- Closes the greased bearing housing at the belt end of a blower and carries two shaft seals.
- Datum: housing face, midway between shafts at X = ±62.5, seen from outside with X to the right and Y up; depth is measured into the housing.
- Bores are 72 mm. In the one at X = -62.5, a roller bearing's outer ring ends 10 mm deep and must be kept in place. In the other, a ball bearing ends 9.7 mm deep and must be free to move outward 0.5 mm as the shaft warms.
- Seals: 35 x 47 x 7 on the roller side, 28 x 47 x 7 on the other.
- M6 threads in the housing at (±62.5, ±46) and (±108.5, 0).
- M10 service screws pass through at (±22, ±38) and (±88, ±38). A service plate stands 25 mm off the housing, which must be able to travel 18 mm toward it.
- Spent grease leaves through the lower wall of each bore at X = ±47, 6.5 mm deep.
- 600 yearly.

The service plate leaves 25 - 18 = 7 mm for everything outside the housing, so the flange is exactly 7 mm thick and its screw heads must lie flush. Low heads in 4 mm counterbores leave 3 mm of iron under them.

Two spigots of 71.9 mm enter the bearing bores. The one on the roller side is 9.85 mm long and shuts in the outer ring with 0.15 mm of play. The other is 9 mm long and leaves the ball bearing about 0.7 mm to move outward.

Both seals have the same outside diameter, so both seats are alike: 47 mm, with a 2 mm lip on the outside to stop the seal. A notch 20 mm wide in the lower side of each spigot opens the way to the grease outlet.

Grey iron, sand cast, gives flange and spigots in one piece. Spigots and seal seats are then machined in one set-up.

The part in CadQuery (millimetres):

```python
"""Drive end cover. Z points inward from the flange's outer face, which lies 7 mm outside the housing face, and Y points down. The long spigot shuts in the roller bearing's outer ring; the short one lets the ball bearing float."""

from math import cos, radians, sin, tan
import cadquery as cq

MODULE, TEETH = 2.5, 50  # of the two equal gears that join the shafts and so set their distance
CENTRES = MODULE * TEETH
PITCH_R = CENTRES / 2
DRAFT = 1.5
HOUSING_TOP = 62
RELIEF_D = 64
GREASE_OUT_AT = (47, -58, 55.5)  # grease comes in behind each bearing and leaves in front of it
BEARING_WIDTH = 17
DRIVE_BEARING_Z = 35
FLOAT = 1
SEAL_SEAT = 7.3
SEAT_LEAD = 0.6
DRIVE_SEAL = (35, 47)
END_COVER_R, END_COVER, SPIGOT_D, SPIGOT_PLAY, SEAL_LIP, SEAL_CLEAR = 56, 7, 71.9, 0.15, 2, 6
END_SCREW_R, END_BORE_D, NOTCH_WIDTH, NOTCH_Z = 46, 11, 20, 10  # a notch in each spigot lets the spent grease out
SPIGOT = HOUSING_TOP - DRIVE_BEARING_Z - BEARING_WIDTH
PULLER_SCREW_X, PULLER_SCREW_Y = (-88, -22, 22, 88), (38, -38)
PULLER_SCREW = (10, 50)
END_SCREW = (6, 12)
END_HEAD = (10, 4, 4)
CLEARANCE = {6: 6.6, 8: 9, 10: 11}


def round_ends(r, *angles):
    """Points at these angles on both round ends of an oval."""
    return [(side * (PITCH_R + r * cos(radians(a))), r * sin(radians(a))) for side in (1, -1) for a in angles]


SHAFTS = [(PITCH_R, 0), (-PITCH_R, 0)]
PULLER_HOLES = [(x, y) for y in PULLER_SCREW_Y for x in PULLER_SCREW_X]
END_HOLES = round_ends(END_SCREW_R, -90, 0, 90)

SPIGOTS = list(zip(SHAFTS, (END_COVER + SPIGOT - FLOAT, END_COVER + SPIGOT - SPIGOT_PLAY)))
NOTCHES = [(way * GREASE_OUT_AT[0], SPIGOT_D / 4) for way in (1, -1)]

# half section of the seal seat, with its lead-in, and the relief above it
SEAT_R, SEAT_TOP = DRIVE_SEAL[1] / 2, SEAL_LIP + SEAL_SEAT
END_COVER_BORE = [
    (0, 0),
    (SEAT_R - SEAL_CLEAR / 2, 0),
    (SEAT_R - SEAL_CLEAR / 2, SEAL_LIP),
    (SEAT_R, SEAL_LIP),
    (SEAT_R, SEAT_TOP - SEAT_LEAD / tan(radians(30))),
    (SEAT_R + SEAT_LEAD, SEAT_TOP),
    (RELIEF_D / 2, SEAT_TOP),
    (RELIEF_D / 2, END_COVER + SPIGOT),
    (0, END_COVER + SPIGOT),
]

cover = cq.Workplane("XY").slot2D(CENTRES + 2 * END_COVER_R, 2 * END_COVER_R).extrude(END_COVER, taper=DRAFT)
for place, top in SPIGOTS:
    cover = cover.union(cq.Workplane("XY").center(*place).circle(SPIGOT_D / 2).extrude(top))

bore = cq.Workplane("XZ").polyline(END_COVER_BORE).close().revolve(360, (0, 0, 0), (0, 1, 0))
for x, y in SHAFTS:
    cover = cover.cut(bore.translate((x, y, 0)))

cover = cover.cut(
    cq.Workplane("XY", origin=(0, 0, NOTCH_Z))
    .pushPoints(NOTCHES)
    .box(NOTCH_WIDTH, SPIGOT_D / 2, SPIGOT, centered=(True, True, False))
)

cover = cover.faces("<Z").workplane(origin=(0, 0, 0)).pushPoints(PULLER_HOLES).hole(CLEARANCE[PULLER_SCREW[0]])
cover = (
    cover.faces("<Z")
    .workplane(origin=(0, 0, 0))
    .pushPoints(END_HOLES)
    .cboreHole(CLEARANCE[END_SCREW[0]], END_BORE_D, END_HEAD[1])
)

result = cover
```
